In a robot's wrist, a plate closes the gear room of the swinging housing and lies between that housing and the reducer that swings it. Positions (x, y) are from the swing axis, in mm.

- Housing face: bounded by arcs of 42 radius about (0, 0) and 35 radius about (34, 0)
- Reducer output: 28 spigot, 2.5 high; eight M4 on a 44 circle, every 30° from 75° to 285°
- Gear axle: 5 diameter at (34, 0), within 0.03; its full diameter ends 0.4 short of the reducer's face; the plate steadies its end against up to 350 N and takes the gear's thrust through a 10 mm shim
- Housing dowel: 4 diameter at (-34, 0)
- Housing threads: M3 at (0, ±28); the fixed part of the reducer passes close over them
- Reducer side: a ring with three M3 threads on a 73 circle, at 90°, 210° and 330°
- 600 a year

The plate sets the distance between gear axle and swing axis, so the holes matter more than the outline. I laser-cut the blank from S235, then bore and mill the fits and tumble the plate. I paint only the rim and the reducer's side outside the ring, and mask the rest: paint would close the fits, and in the clamped joints it would creep and let the screws slacken.

It is 3 mm thick, so the 2.5 mm spigot fits into the 28 mm bore without touching bottom. The axle bears on 2.6 mm of that, and its load gives 350/(5 × 2.6) = 27 MPa in the reamed hole. Steel keeps that short hole tight.

The axle hole fixes the position. At the dowel I use a slot, 4.04 mm wide and 6 mm long, pointing at the axle. It stops rotation without fighting over the distance.

All M3 holes are countersunk. The two housing screws sink from the reducer's side, where parts pass close by. The ring's three sink from the other side, where the plate must lie flat on the housing.

CAD program (CadQuery, mm):

```python
"""Gear plate."""

import math
import cadquery as cq

LEAD_IN = 0.5
CLEAR = {3: 3.4, 4: 4.5}
BEND_GEAR_OUT_CIRCLE = 44
BEND_GEAR_SPIGOT = 28
GEAR_PLATE = 3
SPUR_MODULE = 0.8
SPUR_PINION = 17
SPUR_WHEEL = 68
COUNTER = SPUR_MODULE * (SPUR_PINION + SPUR_WHEEL) / 2


def polar(r, angle):
    return r * math.cos(math.radians(angle)), r * math.sin(math.radians(angle))


def spaced(count, start=0):
    return [start + 360 * k / count for k in range(count)]


def on_circle(d, angles):
    return [polar(d / 2, a) for a in angles]


SWING_R = 42
COUNTER_R = 35
SWING_HOLES = on_circle(BEND_GEAR_OUT_CIRCLE, range(75, 300, 30))
PLATE_SCREWS = [(0, 28), (0, -28)]
PLATE_DOWEL = (-34, 0)
AXLE = 5
RING_HOLES = on_circle(73, spaced(3, 90))
SINK_M3 = 6.9

# the rim: two arcs joined by their common tangents
tangent = math.degrees(math.acos((SWING_R - COUNTER_R) / COUNTER))
swing_x, swing_y = polar(SWING_R, tangent)
counter_x, counter_y = polar(COUNTER_R, tangent)

plate = (
    cq.Workplane("XY")
    .moveTo(swing_x, swing_y)
    .threePointArc((-SWING_R, 0), (swing_x, -swing_y))
    .lineTo(COUNTER + counter_x, -counter_y)
    .threePointArc((COUNTER + COUNTER_R, 0), (COUNTER + counter_x, counter_y))
    .close()
    .extrude(GEAR_PLATE)
)

# pilot, with a lead-in at its mouth
plate = plate.faces(">Z").workplane(origin=(0, 0, 0)).hole(BEND_GEAR_SPIGOT)
plate = plate.faces(">Z").edges(cq.selectors.RadiusNthSelector(0)).chamfer(LEAD_IN)

# swing holes, axle and plate screws
plate = (
    plate.faces(">Z").workplane(origin=(0, 0, 0))
    .pushPoints(SWING_HOLES).hole(CLEAR[4])
    .faces(">Z").workplane(origin=(0, 0, 0))
    .pushPoints([(COUNTER, 0)]).hole(AXLE)
    .faces(">Z").workplane(origin=(0, 0, 0))
    .pushPoints(PLATE_SCREWS).cskHole(CLEAR[3], SINK_M3, 90)
)

# dowel slot
slot = (
    cq.Workplane("XY")
    .box(6, 4.04, 3 * GEAR_PLATE)
    .edges("|Z").fillet(1.9)
    .translate((*PLATE_DOWEL, 0))
)
plate = plate.cut(slot)

# ring screws, sunk from below, where the workplane's y runs backwards
plate = (
    plate.faces("<Z").workplane(origin=(0, 0, 0))
    .pushPoints([(x, -y) for x, y in RING_HOLES])
    .cskHole(CLEAR[3], SINK_M3, 90)
)

result = plate
```
